The lower half of a drone's battery pack also forms the drone's rear belly. The pack slides out aft. Datum: the drone's middle at floor level; x left, y aft, z up, in mm.

- Lid: meets at z 16.5, x ±14.5, y −12 to 47.5, rear corners cut from (±14.5, 42) to (±8, 47.5). Its 1.4 screws reach down to z 13.8 at (±8.3, 0.6) and (±5, 44.5), from faces at z 17.0.
- Cell: 20 × 37 × 7.5, from y 4.
- Charging board: 23 wide, underside z 11.9, y −10.8 to −1.2, with a tongue 12.8 wide to y 3.2; pins stand 0.4 below it.
- Belly cover ahead: floor z 9 to 9.8, with an opening 10.6 wide from y −16.4 to −14.2 to hold the pack.
- Load: 25 N pull aft without release; one finger frees it.
- It must not open when set down or gripped.
- 200,000 a year.

A separate catch and spring would add pieces, so the latch is a tongue of the case itself. That calls for PP, which bends again and again. The tub is injection moulded with 0.8 mm walls and opens along z, the gap round the tongue included.

The tongue is 10 mm wide, 1.6 mm thick and 13.8 mm long. It reaches over the belly cover's floor and drops a hook 0.7 mm into the opening, with 0.1 mm of play. A 25 N pull acts about 1.4 mm below the middle of its neck: 25 × 1.4 ÷ (10 × 1.6²/6) + 25/16 = 10 MPa, a third of PP's yield. The tongue roots in a plate as thick as itself, since the bare floor would flex there.

A rim 0.7 mm high runs round three sides of the finger pad, so a table or a palm doesn't press it. A raised bar near the tail helps the thumb pull. Ledges and ribs locate board and cell.

The model, in CadQuery:

```python
"""Pack case."""

import math
import cadquery as cq

THIN = 0.8  # PP mouldings
DRAFT, SHUT_OFF = 1, 3  # degrees: of walls, and of edges along which the halves of a mould shut on each other
PLAY = 0.1
SHORT = 4
PILOT = 1.1
BOSS = 3.0
BOARD = 0.8
CHARGE_Z = 11.9
CHARGE_HALF = 11.5
CHARGE_TOP = CHARGE_Z + BOARD
PACK_HALF, PACK_Y, PACK_CORNER = 14.5, (-12, 47.5), (8, 42)
BELLY, PACK_RIM, PACK_ROUND = 9, 16.5, 2.6
PACK_SCREWS = [(-8.3, 0.6), (8.3, 0.6), (-5, 44.5), (5, 44.5)]
LID_WELL = 17.8
LATCH = 10
LATCH_ROOT = -2.2
LATCH_TIP = -16
LATCH_SLIT = 1
LATCH_THICK, LATCH_NECK, LATCH_PLATE = 1.6, 1.6, 4.5  # the tongue roots in a plate as thick as itself, which runs this far back; 6 to 7 N on the pad free it
LATCH_HOOK_Y, LATCH_CATCH, LATCH_OVER = -14.3, 0.7, 0.25  # the hook goes this deep into the belly's floor, and its neck this far over it
GRIP_Y, GRIP_PITCH, GRIP_POCKETS, GRIP_HIGH, THUMB_BAR_Y = -7, 2.9, 3, 0.35, 40.5
GUARD, GUARD_HIGH = 1.3, 0.7  # a rim round the latch's pad, and higher than it
CHARGE_RIB_Y, CHARGE_LEDGE_Y = (-6.5, -5.6), (-10.2, -1.2)
CELL = (20, 37, 7.5)
CELL_Y = 4


def both_sides(points):
    """An outline from its left half."""
    return [*points, *[(-x, y) for x, y in reversed(points)]]


def slab(x, y, z):
    """A block between two x, two y and two z."""
    return cq.Workplane("XY", origin=(x[0], y[0], z[0])).box(x[1] - x[0], y[1] - y[0], z[1] - z[0], centered=False)


def boss(d, root, tip, draft=DRAFT):
    """A round post along z, d across at its tip."""
    wide = d / 2 + (tip - root) * math.tan(math.radians(draft))
    return cq.Workplane(obj=cq.Solid.makeCone(wide, d / 2, tip - root, cq.Vector(0, 0, root), cq.Vector(0, 0, 1)))


def bore(d, mouth, end, lead=0.25):
    """A hole down along z with a lead-in at its mouth."""
    outline = [(0, mouth), (d / 2 + lead, mouth), (d / 2, mouth - lead), (d / 2, end), (0, end)]
    return cq.Workplane("XZ").polyline(outline).close().revolve(360, (0, 0, 0), (0, 1, 0))


def rib(x, y, wide, long, root, high=3):
    """An upright rib with draft, wide by long at its top."""
    more = 2 * high * math.tan(math.radians(DRAFT))
    return (
        cq.Workplane("XY", origin=(x, y, root))
        .rect(wide + more, long + more)
        .workplane(offset=high)
        .rect(wide, long)
        .loft()
    )


def pack_plan(half, front, rear):
    """The pack's outline, with its rear corners cut off."""
    inset = PACK_Y[1] - rear
    corner = PACK_CORNER[1] - 1.3 * inset + (PACK_HALF - half) * 0.85
    return both_sides([(half, front), (half, corner), (PACK_CORNER[0] - 0.4 * inset, rear)])


def tub_body(inset):
    return (
        cq.Workplane("XY", origin=(0, 0, PACK_RIM))
        .polyline(pack_plan(PACK_HALF - inset, PACK_Y[0] + inset, PACK_Y[1] - inset))
        .close()
        .extrude(PACK_RIM - BELLY - inset, taper=DRAFT)
        .mirror("XY", (0, 0, PACK_RIM))
        .faces("<Z")
        .edges("not <Y")
        .fillet(PACK_ROUND - inset)
    )


def latch_gap(low, high):
    """The gap for the latch between two heights, as seen from the front. It widens toward the rim."""
    return both_sides([(LATCH / 2 + LATCH_SLIT + (z - BELLY) * math.tan(math.radians(SHUT_OFF)), z) for z in (low, high)])


def make_pack_case():
    floor, gap, front = BELLY + THIN, LATCH / 2 + LATCH_SLIT, PACK_Y[0]

    room = tub_body(THIN)
    for s in (1, -1):  # ledges for the charge board, and ribs that keep it from sliding sideways
        room = room.cut(slab(sorted((s * (CHARGE_HALF + PLAY), s * PACK_HALF)), CHARGE_RIB_Y, (BELLY, CHARGE_TOP)))
        room = room.cut(slab(sorted((s * (CHARGE_HALF - 0.8), s * (CHARGE_HALF + PLAY))), CHARGE_LEDGE_Y, (BELLY, CHARGE_Z)))
    for s in (1, -1):  # ribs round the cell
        for part in (0.25, 0.75):
            room = room.cut(rib(s * (CELL[0] + 4.4) / 2, CELL_Y + part * CELL[1], 4, THIN, floor))
    for x, y in PACK_SCREWS:
        room = room.cut(rib(x, CELL_Y - 1.2 if y < CELL_Y else CELL_Y + CELL[1] + 1.2, THIN, 2, floor))

    case = tub_body(0).cut(room)
    plate = (  # the plate that the latch roots in
        cq.Workplane("XY", origin=(0, LATCH_ROOT - 0.5, floor - 0.1))
        .rect(2 * (CHARGE_HALF + PLAY), LATCH_PLATE + 0.5, centered=(True, False))
        .extrude(LATCH_THICK - THIN + 0.1, taper=20)
    )
    case = case.union(plate)
    for x, y in PACK_SCREWS:
        case = case.union(boss(BOSS, floor - 0.1, LID_WELL - THIN).translate((x, y, 0)))
        case = case.cut(bore(PILOT, LID_WELL - THIN, LID_WELL - SHORT - 0.7).translate((x, y, 0)))

    # The latch: a tongue in the floor, with a hook, and a pad that lies sunk in a rim
    slit = (
        cq.Workplane("XZ", origin=(0, LATCH_ROOT, 0))
        .polyline(latch_gap(BELLY - 1, PACK_RIM + 1))
        .close()
        .extrude(LATCH_ROOT - LATCH_TIP)
    )
    back, neck, foot = BELLY + LATCH_THICK, floor + LATCH_OVER, floor - LATCH_CATCH
    tongue = (
        cq.Workplane("YZ")
        .polyline([(LATCH_ROOT, BELLY), (LATCH_ROOT, back), (front + 1.5, back), (front + 0.7, neck + LATCH_NECK), (LATCH_TIP, neck + LATCH_NECK),
                   (LATCH_TIP, neck + 0.4), (LATCH_HOOK_Y - 0.4, foot), (LATCH_HOOK_Y, foot), (LATCH_HOOK_Y, neck), (front + 0.1, neck), (front + 0.1, BELLY)])
        .close()
        .extrude(LATCH / 2, both=True)
    )
    case = case.cut(slit).union(tongue)

    pockets = (
        cq.Workplane("XY", origin=(0, GRIP_Y, BELLY))
        .rarray(1, GRIP_PITCH, 1, GRIP_POCKETS)
        .rect(LATCH - 2, GRIP_PITCH - 0.8)
        .extrude(-GRIP_HIGH)
        .edges("|Z")
        .fillet(0.6)
    )
    grip = (
        cq.Workplane("XY", origin=(0, GRIP_Y, BELLY))
        .rect(LATCH - 0.4, GRIP_POCKETS * GRIP_PITCH + 0.8)
        .extrude(-GRIP_HIGH)
        .edges("|Z")
        .fillet(1)
        .cut(pockets)
    )
    # a bar for the thumb that pulls the pack out
    thumb_bar = cq.Workplane("XY", origin=(0, THUMB_BAR_Y, BELLY)).slot2D(12, 1.2).extrude(-GRIP_HIGH)
    case = case.union(grip).union(thumb_bar)

    inside = (
        cq.Workplane("XY", origin=(0, LATCH_ROOT + LATCH_SLIT - 10, BELLY))
        .rect(2 * (gap + PLAY), 20)
        .extrude(-GUARD_HIGH)
        .edges("|Z")
        .fillet(1.5)
    )
    guard = (
        cq.Workplane("XY", origin=(0, LATCH_ROOT + LATCH_SLIT + GUARD - 10, BELLY))
        .rect(2 * (gap + PLAY + GUARD), 20)
        .extrude(-GUARD_HIGH)
        .edges("|Z")
        .fillet(1.5 + GUARD)
        .cut(inside)
        .cut(slab((-PACK_HALF, PACK_HALF), (front + THIN / 2 - 20, front + THIN / 2), (BELLY - GUARD_HIGH, BELLY)))
    )
    return case.union(guard)


result = make_pack_case()
```
